Please design the tray that closes a mini servo from below and takes its case screws. Sizes in mm from the outside of the floor, x toward the cable, centred on the body.

- The block above is 23×12 with 1 mm corners and meets the tray at z 8. Its lip, 21.56×10.36 with 3.48 corners, reaches 0.8 down between x -3 and 8.5.
- Four M1.2×20 screws at ±10.5, ±5 end at z 6.1.
- Motor: 10 across, at x -5.7, down to z 3.
- Circuit board: 20.2×9.3, corners 3.1, underside z 2.2, pins down to 1.7. It needs 1.3 free below it, above a 0.1 insulating film on the floor.
- Cable grommet at the +x end: neck 4.9×2.7, centred at z 6.8, groove for a 0.7 wall. It must be squeezed enough to hold the lead against a pull.

The servo stands in a 23.5×12.5 opening. Dry use; 10,000 a year.

The screws need real threads in very little metal, so this is 6061-T6, milled and then tapped.

Outside it follows the block, 23×12 mm, which clears the opening. The room is 21.6×10.4 mm: its end walls are 0.7 mm, as the grommet's groove asks, and the motor clears the nearer one by 0.1 mm. Room corners of 3.5 mm leave material for the screws, with 0.4 mm outside each M1.2 thread and about 0.5 mm inside. The thread is 2.6 mm deep, so a screw that reaches 1.9 mm never bottoms.

A 0.6 mm floor plus the film leaves 1.5 mm under the board.

The notch is open at the top, 4.6 mm wide and 2.4 mm deep, so the tray slides up over the grommet. It takes 0.3 mm off the neck each way once the block closes it. Bevels of 0.3 mm at its mouth start the squeeze.

CAD program (CadQuery, mm):

```python
"""Bottom case."""

import cadquery as cq

CASE_L, CASE_W, CASE_R = 23, 12, 1
BOTTOM_H = 8
EDGE = 0.25                                      # chamfer round the underside
ROOM_L, ROOM_W, ROOM_R = 21.6, 10.4, 3.5         # hollow of the tray
FLOOR_T = 0.6
SCREW_X, SCREW_Y = 21, 10
SCREW_D = 1.2
SCREW_PITCH = 0.25
TAP_DEPTH, TAP_DRILL_DEPTH = 2.6, 3.4
LEAD_Z = 6.8
NOTCH_W, NOTCH_H = 4.6, 2 * (BOTTOM_H - LEAD_Z)  # in the bottom case
NOTCH_LEAD = 0.3
WALL_T = (CASE_L - ROOM_L) / 2

case = (
    cq.Workplane("XY")
    .box(CASE_L, CASE_W, BOTTOM_H, centered=(True, True, False))
    .edges("|Z").fillet(CASE_R)
    .faces("<Z").edges().chamfer(EDGE)
)
room = (
    cq.Workplane("XY", origin=(0, 0, FLOOR_T))
    .box(ROOM_L, ROOM_W, BOTTOM_H, centered=(True, True, False))
    .edges("|Z").fillet(ROOM_R)
)

# Notch for the grommet, with a lead-in that squeezes its neck
side = [(NOTCH_W / 2, BOTTOM_H - NOTCH_H), (NOTCH_W / 2, BOTTOM_H - NOTCH_LEAD), (NOTCH_W / 2 + NOTCH_LEAD, BOTTOM_H)]
notch = (
    cq.Workplane("YZ", origin=(CASE_L / 2, 0, 0))
    .polyline(side + [(-y, z) for y, z in reversed(side)]).close()
    .extrude(-2 * WALL_T)
)

result = (
    case.cut(room).cut(notch)
    .copyWorkplane(cq.Workplane("XY", origin=(0, 0, BOTTOM_H)))
    .rarray(SCREW_X, SCREW_Y, 2, 2).hole(SCREW_D, TAP_DEPTH)
    .rarray(SCREW_X, SCREW_Y, 2, 2).hole(SCREW_D - SCREW_PITCH, TAP_DRILL_DEPTH)
)
```
